Where dirt passes from a robot vacuum's roller into its removable dustbin, this seal closes the gap round an opening 144 mm wide and 15.4 mm high in the chassis's upright wall. The bin slides straight toward the wall and its flat front stops 2 mm from it, but it may be pushed 0.8 mm deeper while it latches; the wall is free for 16 mm above and below the opening's middle and 95 mm to each side. The seal must hold against 1 kPa of suction, push the bin back with no more than about 6 N, and bear dust and daily use; 200,000 are needed a year.

A solid ring squeezed over 340 mm of seam would push the bin back too hard. A thin lip only bends, so I choose one in soft EPDM of 40 Shore A.

A flat base, 155 × 26.7 mm and 1 mm thick, is glued to the wall. From it a lip 0.85 mm thick leans inward at 50° and stands 2.5 mm off the wall. The bin at 2 mm bends it by 0.5 mm, with about 5 N by estimate, still to be tested. Pushed 0.8 mm deeper, the bin leaves 1.2 mm, and the lip still fits in that.

The lip's free edge surrounds 145 × 17 mm, just outside the opening, so dirt doesn't catch on it. The seal is pressed between two halves; its core rises inside the lip and draws straight out.

The model, in CadQuery:

```python
"""Mouth gasket, drawn lying flat: z = 0 on the wall, z toward the bin, y up."""

import math
import cadquery as cq

ROLLER_Z = 20
TROUGH_R = 21.7
MOUTH_HALF = 73
SILL_Z, ROOF_Z = 26, ROLLER_Z + TROUGH_R
LIP_BASE, LIP_T, LIP_H, LIP_LEAN = 1, 0.85, 2.5, 50  # of 40 Shore A: the latched bin bends the lip by 0.5, with about 5 N by estimate, and can go 0.8 deeper


def centred(w, h, r):
    return cq.Sketch().rect(w, h).vertices().fillet(r).reset()


MOUTH_GASKET = (2 * MOUTH_HALF + 9, ROOF_Z - SILL_Z + 11)


def lip_cone(size, depth):
    """The outer face of a seal's lip, or at depth 1 its inner face."""
    lean = math.radians(LIP_LEAN)
    foot = 1.9 - LIP_T / math.cos(lean) * (1 - depth)
    rim = lambda inset, z: centred(size[0] - 2 * inset, size[1] - 2 * inset, 6.5 - inset).moved(cq.Location((0, 0, z)))
    return cq.Workplane("XY").placeSketch(rim(foot, 0), rim(foot + LIP_H * math.tan(lean), LIP_H)).loft(ruled=True)


size = MOUTH_GASKET

result = (
    cq.Workplane("XY")
    .placeSketch(centred(*size, 6.5))
    .extrude(LIP_BASE)
    .union(lip_cone(size, 0))
    .cut(lip_cone(size, 1))
)
```
